This latch holds a charged spring drive until a coil frees it. Datum: its pivot on the frame's face; x right, y up, z out of the face.

- Pivot journal 19.96 mm, from z 7 to 39.
- Held roller: 26 mm across, centre (0, −73), z 25.6 to 37.6. It pushes up with 1.2 kN, and arrives with a blow of about 10 kN.
- Crank disc behind the roller: radius 79 mm about (68, −73), z 5 to 25.
- Coil plunger: rises 12 mm from (−59, −25) at z 30, with 100 N at low voltage.
- Stop pin: 10 mm, at (−11, 32).
- Return spring: 10 mm across, pushing left at y 25, z 15.
- Interlock bolt: 14 mm, axis x 13.5, z 26, its foot at y 35. When down, it must bar the release.

Cabinet air, −30 °C upward. 400 a year.

The roller's push must neither open nor tighten the latch, so it is a prop whose end is an arc of 60 mm radius about the pivot. The force then goes straight through the pivot. The end reaches 3 mm past the roller's centre, and a turn of 2.9° frees it. The plunger's 7 mm of travel after contact gives more than twice that.

At the 10 kN blow, contact stress on the roller is about 1700 MPa. The latch is therefore 42CrMo4, cut from plate, milled all over and hardened through, with its bore ground.

The boss is 32 mm thick to spread the blow over the journal, 16 MPa on average. Prop and striker arm are stepped down to 13 mm, from z 26 to 39, which clears the crank disc and meets roller and plunger. The steps have 1 mm radii against quench cracks.

A 12 mm wide finger rises to y 41. The stop pin lies on its left. On its right are a shallow pocket for the spring and, 6 mm deep beside its tip, the interlock bolt.

The model, in CadQuery:

```python
"""Closing latch. A prop whose end is an arc about its pivot, so that the roller's 1.2 kN neither opens nor tightens it; 60 N on its arm free it. The interlock bars its finger.
The pivot is the origin, but z = 0 is the latch's back, 7 mm out from the frame's face: add 7 for the brief's z."""

from math import sqrt
import cadquery as cq

LATCH_T = 16
SMALL_CORNER = 5.5
TRIP_TAIL = 95
PROP_L = 60
PROP_OVER = 3
PROP_Z = 19
CLOSE_T = 32
CLOSE_STEP = -17
LATCH_BOSS_R = 15
LATCH_FINGER = (6, 41)
CLOSE_JOURNAL_D = 20  # it takes the blow with which crank and flywheel arrive at the closing latch
STRIKER = (-65, -20)
POCKET = 2
POCKET_D = 11
POCKET_CORNER, STEP_CORNER = 0.5, 1  # against cracks in the quench
CLOSE_SEAT = (4, 25)


def spring_pocket(seat, z=LATCH_T / 2, diameter=POCKET_D):
    """The cutter of a spring's pocket that opens towards +x."""
    return (
        cq.Workplane("YZ", origin=(*seat, z))
        .circle(diameter / 2)
        .extrude(POCKET)
        .faces("<X")
        .edges()
        .fillet(POCKET_CORNER)
    )


def thin_down(plane, edge, floor):
    """The cutter of a step in a latch: what lies before the edge is taken down to the floor."""
    return (
        cq.Workplane(plane)
        .moveTo(edge, 0)
        .lineTo(edge, floor - STEP_CORNER)
        .tangentArcPoint((edge - STEP_CORNER, floor), relative=False)
        .lineTo(edge - TRIP_TAIL, floor)
        .lineTo(edge - TRIP_TAIL, 0)
        .close()
        .extrude(TRIP_TAIL, both=True)
    )


toe, heel = [(x, -sqrt(PROP_L**2 - x**2)) for x in (PROP_OVER, -6)]
(side, top), (reach, sole) = LATCH_FINGER, STRIKER

prop = (
    cq.Workplane("XY")
    .moveTo(*toe)
    .lineTo(PROP_OVER, 0)
    .lineTo(-12, 0)
    .lineTo(*heel)
    .threePointArc((0, -PROP_L), toe)
    .close()
    .extrude(CLOSE_T)
)
boss = cq.Workplane("XY").circle(LATCH_BOSS_R).extrude(CLOSE_T)
finger = (
    cq.Workplane("XY")
    .center(0, top / 2)
    .rect(2 * side, top)
    .extrude(CLOSE_T)
    .edges("|Z and >Y")
    .fillet(1)
)
striker = (
    cq.Workplane("XY")
    .polyline([(-side, 0), (reach, sole + 10), (reach, sole), (0, sole), (0, 0)])
    .close()
    .extrude(CLOSE_T)
)
striker = striker.edges("|Z").edges("<X").edges(">Y").fillet(3)
striker = striker.edges("|Z").edges("<X").edges("<Y").fillet(1)

latch = prop.union(boss).union(finger).union(striker)

# the corners of the outline that a cutter leaves round
inside_corners = [
    latch.edges("|Z").edges(cq.selectors.NearestToPointSelector((x, y, CLOSE_T / 2))).val()
    for x, y in (
        (side, LATCH_BOSS_R),
        (-side, LATCH_BOSS_R),
        (-LATCH_BOSS_R, 0),
        (-12, sole),
        (PROP_OVER, -LATCH_BOSS_R),
    )
]
latch = latch.newObject(inside_corners).fillet(SMALL_CORNER)

for plane in ("XZ", "YZ"):
    latch = latch.cut(thin_down(plane, CLOSE_STEP, PROP_Z))

result = (
    latch.faces(">Z")
    .workplane(origin=(0, 0, 0))
    .hole(CLOSE_JOURNAL_D)
    .cut(spring_pocket(CLOSE_SEAT))
)
```
